Needed: the piece that closes the back of a grater's drum, carries it in the housing and takes the crank's drive. 100,000 a year.

Datum: the housing's inner back face; distances along the axis.
- Bearing: plain bore, 16.7 mm narrowing to 16.3 mm over 17 mm behind the datum. It runs dry, with up to 80 N across it. The drum also pushes back against the datum face.
- Steel drum shell: bore 70.4 mm, from 2 to 10 mm ahead, its back edge turned in by 1.2 mm. Four notches, 6 mm wide, from 2 to 6 mm ahead.
- Crank socket: from 18.5 to 31 mm behind, 16.2 mm round with flats 11.7 mm apart, both narrowing by 0.26 mm toward the back end. Torque up to 2.8 N·m, with bearing friction.
- Crank latch: a plate 3 mm thick and 7.6 mm wide, from 24.3 to 27.3 mm behind. Its tip rests 6.6 mm from the axis and can move out 2.5 mm; this piece must push it aside as the crank goes on.
- Food contact, hot washing.

The bearing runs dry and gets wet, so I choose acetal, injection moulded. At 80 N on 16 × 17 mm the pressure is only 0.3 MPa.

- **Journal and stub** are one 16 mm pin with 0.6 degrees of draft. Behind the bearing it has two flats 11.5 mm apart for the crank. A core of 10 × 7.2 mm avoids a thick lump.
- **Latch notches** on both round sides let the crank go on either way round. They are 3.7 mm wide for the 3 mm latch. A 2 mm chamfer at the tip pushes the latch aside.
- **Disc:** 2.5 mm thick with eight 1.4 mm ribs. A thrust ring of 14 mm radius stands 0.2 mm from the housing, so only a small ring rubs.
- **Shell seat:** 70.4 mm across, with a 1.2 mm chamfer that the shell's edge grips. Four keys, 5.9 mm wide, drive its notches with about 20 N each.

Slides form the latch notches; everything else draws along the axis.

CAD program (FreeCAD, mm):

```python
"""Drum hub. z points ahead along the axis; the datum, the housing's inner back face, is at z = -28."""

from math import radians, tan

import FreeCAD as App
import Part
from FreeCAD import Vector

WALL, DRAFT, PLAY = 2.5, 0.6, 0.2
BACK_X = -30
SEAT_R, SHELL_BACK, CRIMP, KEYS, KEY_W, KEY_X, KEY_R = 35.2, -26, 1.2, 4, 6, -22, 36
HUB_FRONT, HUB_RIBS, RIB_T, THRUST_R = -18, 8, 1.4, 14
STUB_D, STUB_FLATS, STUB_BORE_L, STUB_BORE_W, STUB_END, STUB_CHAMFER = 16, 11.5, 10, 7.2, -59, 2
NOTCH_X, NOTCH_W, NOTCH_R, LEAD_IN = -55.7, 3.7, 6.4, 1.2
ARM_FRONT = -46.5
SLOPE = tan(radians(DRAFT))
ORIGIN, AXIS = Vector(0, 0, 0), Vector(0, 0, 1)


def turned(*outline):
    """A solid of revolution about z, from points (radius, z)."""
    points = [Vector(r, 0, z) for r, z in outline]
    return Part.Face(Part.makePolygon(points + points[:1])).revolve(ORIGIN, AXIS, 360)


def prism(length, *outline):
    """A prism along x, centred on x = 0, from points (y, z)."""
    points = [Vector(-length / 2, y, z) for y, z in outline]
    return Part.Face(Part.makePolygon(points + points[:1])).extrude(Vector(length, 0, 0))


def drafted(length, width, start, end):
    """A bar along x whose sides draw in from z = start to z = end."""
    foot = width / 2
    top = foot - abs(end - start) * SLOPE
    return prism(length, (-foot, start), (foot, start), (top, end), (-top, end))


def around(shape, count, first=0):
    """Copies of a shape, evenly spaced about z."""
    return [shape.rotated(ORIGIN, AXIS, first + i * 360 / count) for i in range(count)]


def circles(shape, z):
    """The circular edges that lie at height z."""
    return [e for e in shape.Edges
            if isinstance(e.Curve, Part.Circle) and abs(e.CenterOfMass.z - z) < 0.01]


def stub():
    """Journal and two-flat drive stub."""
    start, end = HUB_FRONT - WALL, STUB_END
    part = turned((0, start), (STUB_D / 2 + (start - ARM_FRONT) * SLOPE, start),
                  (STUB_D / 2 - (ARM_FRONT - end) * SLOPE, end), (0, end))
    flat = STUB_FLATS / 2
    lead = flat - LEAD_IN
    for side in (1, -1):
        part = part.cut(prism(
            2 * STUB_D,
            (side * flat, ARM_FRONT + PLAY), (side * (flat - (ARM_FRONT - end) * SLOPE), end),
            (side * STUB_D, end), (side * STUB_D, ARM_FRONT + PLAY)))
        # Lead-in of the flat
        part = part.cut(prism(
            2 * STUB_D,
            (side * lead, end), (side * (lead + 4), end), (side * (lead + 4), end + 4)))
    tip = STUB_D / 2 - STUB_CHAMFER
    return part.cut(turned((tip, end), (tip + 4, end), (tip + 4, end + 4)))


def notches():
    notch = Part.makeBox(STUB_D, STUB_D, NOTCH_W, Vector(NOTCH_R, -STUB_D / 2, NOTCH_X))
    return around(notch, 2)


def stub_bore(start, end):
    """Rounded rectangular bore, narrowing from start to end."""
    radius = STUB_BORE_W / 2 - 0.1
    x, y = STUB_BORE_L / 2 - radius, STUB_BORE_W / 2 - radius
    corner = Part.makeCone(radius, radius - (end - start) * SLOPE, end - start, ORIGIN, AXIS, 90)
    centres = [(x, y), (-x, y), (-x, -y), (x, -y)]
    corners = [c.translated(Vector(cx, cy, start)) for c, (cx, cy) in zip(around(corner, 4), centres)]
    lengthwise = drafted(2 * x, STUB_BORE_W, start, end)
    crosswise = drafted(2 * y, STUB_BORE_L, start, end).rotated(ORIGIN, AXIS, 90)
    return lengthwise.multiFuse([crosswise] + corners).removeSplitter()


disc, thrust = HUB_FRONT - WALL, BACK_X + 2 + PLAY

# Disc, thrust ring and the seat for the shell
hub = turned(
    (0, HUB_FRONT), (SEAT_R - 0.07, HUB_FRONT), (SEAT_R, SHELL_BACK + CRIMP), (SEAT_R - CRIMP, SHELL_BACK),
    (SEAT_R - 2.1, SHELL_BACK), (SEAT_R - 2.3, disc), (THRUST_R + 0.2, disc), (THRUST_R, thrust),
    (THRUST_R - 1.5, thrust), (THRUST_R - 1.7, disc), (0, disc))
hub = hub.makeFillet(0.6, circles(hub, disc))
hub = hub.makeFillet(0.5, circles(hub, HUB_FRONT))

hub = hub.fuse(stub().cut(notches())).removeSplitter()
root = min(circles(hub, disc), key=lambda e: e.Curve.Radius)
hub = hub.makeFillet(1, [root])

rib = drafted(SEAT_R - THRUST_R, RIB_T, disc, SHELL_BACK + CRIMP)
rib = rib.translated(Vector((THRUST_R + SEAT_R) / 2 - 1, 0, 0))
hub = hub.multiFuse(around(rib, HUB_RIBS)).removeSplitter()

# Keys, which drive the shell by its notches
key = Part.makeBox(2.6, KEY_W - 0.1, KEY_X - SHELL_BACK,
                   Vector(KEY_R - 2.6, -(KEY_W - 0.1) / 2, SHELL_BACK))
hub = hub.multiFuse(around(key, KEYS, 180 / KEYS)).removeSplitter()

result = hub.cut(stub_bore(STUB_END, disc)).removeSplitter()
Part.show(result)
```
